An electronic pipette draws liquid by the air that this part displaces: 300 µL within 15.8 mm of upward travel from zero, and it goes up to 3 mm below zero. Heights are from its lower end at zero: the cylinder's bore is 5.24 mm at the bottom, where a shoulder at −3 stops the part; a greased 4.8 × 1.2 mm O-ring sits at 17.8 to 19 in a 7.1 mm seat and needs 10 to 20% squeeze; a spring with a 5.6 mm inside pushes up at 51 with 4 to 7 N, against a drive tube with a 3.84 mm mouth at 52.5. When the module is taken out, a ring with a 5.9 mm bore must catch the part after 16.3 mm of travel, in a bore of at least 7.5 mm; it is autoclaved at 121 °C, and 20,000 are made a year.

At 5 mm the piston sweeps 19.6 µL/mm, so 300 µL takes 15.3 mm. The same diameter squeezes the O-ring by (1.2 − 1.05) / 1.2 = 12.5%.

Stainless steel 316 stands the autoclave and takes the polish that the seal needs. The piston needs a head 7.2 mm across and 1.5 mm thick, for the spring to push on and for the ring to catch. Heading this from wire at 20,000 a year saves turning a whole bar down to 5 mm.

The shaft is then ground and polished over 48.5 mm. The last 2.5 mm under the head stay at 5.2 mm, which still passes inside the spring.

The lower end tapers over 1 mm, so it enters the O-ring without cutting it. Even at the top stop the full diameter reaches 0.5 mm below the seal. A nose 1.2 mm high, tapering from 3.7 mm, centres the drive tube.

The part in build123d (millimetres):

```python
"""Piston."""

from build123d import *

PISTON_D = 5
PISTON_L = 52.5
HEAD_D = 7.2
HEAD_L = 1.5


def turned(*profile):
    with BuildPart() as part:
        with BuildSketch(Plane.XZ):
            Polygon(*profile, align=None)
        revolve(axis=Axis.Z)
    return part.part


GROUND_L = PISTON_L - 4
PISTON = [(PISTON_D / 2 - 0.4, 0), (PISTON_D / 2, 1), (PISTON_D / 2, GROUND_L), (PISTON_D / 2 + 0.1, GROUND_L), (PISTON_D / 2 + 0.1, PISTON_L - HEAD_L),
          (HEAD_D / 2, PISTON_L - HEAD_L), (HEAD_D / 2, PISTON_L), (1.85, PISTON_L), (1.2, PISTON_L + 1.2)]

result = turned((0, 0), *PISTON, (0, PISTON[-1][1]))
```
